- Motor-side half of a flat gear case that turns a side brush on a floor robot. On one side of the robot the whole case swings about its motor's axis.
- Datum: brush axis; x toward the motor, z = 0 on the motor's mounting face, gears at positive z.
- Motor at x = 42: can 24.4 mm, on the negative side; 6.4 mm boss; two M3 holes 17 mm apart.
- Gears of 22.7 mm outside at x = 0, 14 and 28. The last two turn on 2.5 mm pins, with undersides at z = 5.2 and 1.8. The lowest has a gate stub 4.5 mm from its axis.
- Brush spindle: 4.1 mm journal at x = 0.
- Cover: meets this half at z = 9, with 2.5 mm holes at (7, ±13.6) and (34.5, ±14.2).
- Robot's deck: z = -0.4 to -2.9, with a 28.1 mm hole round the motor; a lever 2.3 mm thick lies on it. Mounting screws at (21, ±13).
- Brush torque: 0.14 N m in a jam.
- Hair, dust, damp. 400,000 a year.

Because the case must swing about its motor, I use the motor's surround as the pivot. A sleeve of 27.8 mm outside and 6.5 mm long turns in the 28.1 mm deck hole and reaches through the lever above it. No separate pivot is needed.

The body is a tub of overlapping round lobes with a 1.6 mm floor and 1.5 mm walls, leaving 0.55 mm round the gears at the joint with the cover. Glass-filled PA6 keeps the gear centres when a jam puts 0.14 N m / 11 mm = 13 N on the last pair of teeth.

Both pins press into bosses by 0.025 mm. The bosses end 0.1 to 0.15 mm below the gears and so set their height. The lowest gear also sets the fillet round the tub's floor, which is only 0.4 mm. One of 0.9 mm would clear the gear's rim by only 0.08 mm, and rub on it when the gear sits down on its boss. With 0.4 mm the floor is flat out to 11.42 mm from the gear's axis, and the rim, at 11.35 mm, then stays 0.1 mm above it. A ring groove, 0.35 mm deep, clears the lowest gear's gate stub. The slow spindle turns straight in a 4.45 mm hole in the floor. Both mounting bosses are always moulded, so one tool serves the fixed and the swinging case.

The part in CadQuery (millimetres):

```python
"""Side case."""

import math
import cadquery as cq

DRAFT = 0.6
LEAN = math.tan(math.radians(DRAFT))
TUB_FILLET = 0.4  # keeps the tub's floor flat under the lowest gear's rim
ROOT = 0.6
SMALL_PILOT = 1.75
CASE_T, CASE_SPLIT, CASE_FLOOR, CASE_WALL, GEAR_PIN, PIN_STOP = 14, 9, 1.6, 1.5, 2.5, 0.5
MOTOR_D = 24.4
MOTOR_HOLES = 17
SLEEVE_D = 27.8
FINE = 0.5
SHIFT = 0.3
PINION_Z = 12
FIRST_Z = 44
FIRST_GATE_R = 4.5
FIRST_C = FINE * (PINION_Z + FIRST_Z) / 2
SIDE_ARM = 3 * FIRST_C


def prisms(spots, d, z0, z1, draft=DRAFT):
    """Discs extruded from level z0 to z1; they narrow toward z1."""
    return cq.Workplane("XY", origin=(0, 0, z0)).pushPoints(spots).circle(d / 2).extrude(z1 - z0, taper=draft)


def holes(spots, d, z0, z1):
    return prisms(spots, d, z0, z1, 0)


SIDE_MOUNT = (1.5 * FIRST_C, 13)  # in the side brush case's own frame


def tip_room(teeth, module):
    return module * (teeth / 2 + 1 - SHIFT) + 0.55


MOTOR_ROOM = 12.7
lobes = [(k * FIRST_C, tip_room(FIRST_Z, FINE)) for k in range(3)] + [(SIDE_ARM, MOTOR_ROOM)]
ears = [(x, s * y) for x, y in ((7, 13.6), (34.5, 14.2)) for s in (-1, 1)]
mounts = [(SIDE_MOUNT[0], s * SIDE_MOUNT[1]) for s in (-1, 1)]

# The tub on the motor's side
case = prisms([(lobes[0][0], 0)], 2 * (lobes[0][1] + CASE_WALL), CASE_SPLIT, 0)
for x, r in lobes[1:]:
    case = case.union(prisms([(x, 0)], 2 * (r + CASE_WALL), CASE_SPLIT, 0))
case = case.union(prisms(mounts, 5.4, CASE_SPLIT, 0)).union(prisms(ears, 6.6, CASE_SPLIT, 0))

# Pockets with a fillet round their floor
for x, r in lobes:
    case = case.cut(prisms([(x, 0)], 2 * r, CASE_SPLIT, CASE_FLOOR).faces("<Z").edges().fillet(TUB_FILLET))

case = (
    case.cut(holes(ears, SMALL_PILOT, 1.2, CASE_SPLIT))
    .cut(holes([(SIDE_ARM, 0)], 6.5, 0, CASE_FLOOR))
    .cut(holes([(SIDE_ARM, s * MOTOR_HOLES / 2) for s in (-1, 1)], 3.2, 0, CASE_FLOOR))
)

# Bosses that reach to the gears' faces, and the holes of their pins, whose shoulders shut them in
for x, z in [(FIRST_C, 5.05), (2 * FIRST_C, 1.7)]:
    case = (
        case.union(prisms([(x, 0)], 4.6, 1, z))
        .cut(holes([(x, 0)], GEAR_PIN - 0.025, PIN_STOP, CASE_T - PIN_STOP + 0.05))
        .cut(holes([(x, 0)], 1.4, 0, CASE_T))
    )

groove = (
    cq.Workplane("XZ", origin=(2 * FIRST_C, 0, 0))
    .polyline([(FIRST_GATE_R + r, CASE_FLOOR - deep) for r, deep in ((-1.5, 0), (-1, 0.35), (1, 0.35), (1.5, 0))])
    .close()
    .revolve(360, (0, 0, 0), (0, 1, 0))
)
case = case.cut(groove)  # clears the stub of the lowest gear's gate

# Motor sleeve
length = 6.5
motor_pocket = (
    prisms([(SIDE_ARM, 0)], MOTOR_D + 0.2 + 2 * length * LEAN, -length, 0)
    .faces(">Z")
    .edges()
    .fillet(ROOT)
)
case = case.union(prisms([(SIDE_ARM, 0)], SLEEVE_D, 0, -length)).cut(motor_pocket)

case = case.cut(holes([(0, 0)], 4.45, -1, CASE_SPLIT)).cut(holes(mounts, SMALL_PILOT, -1, CASE_SPLIT))

result = case
```
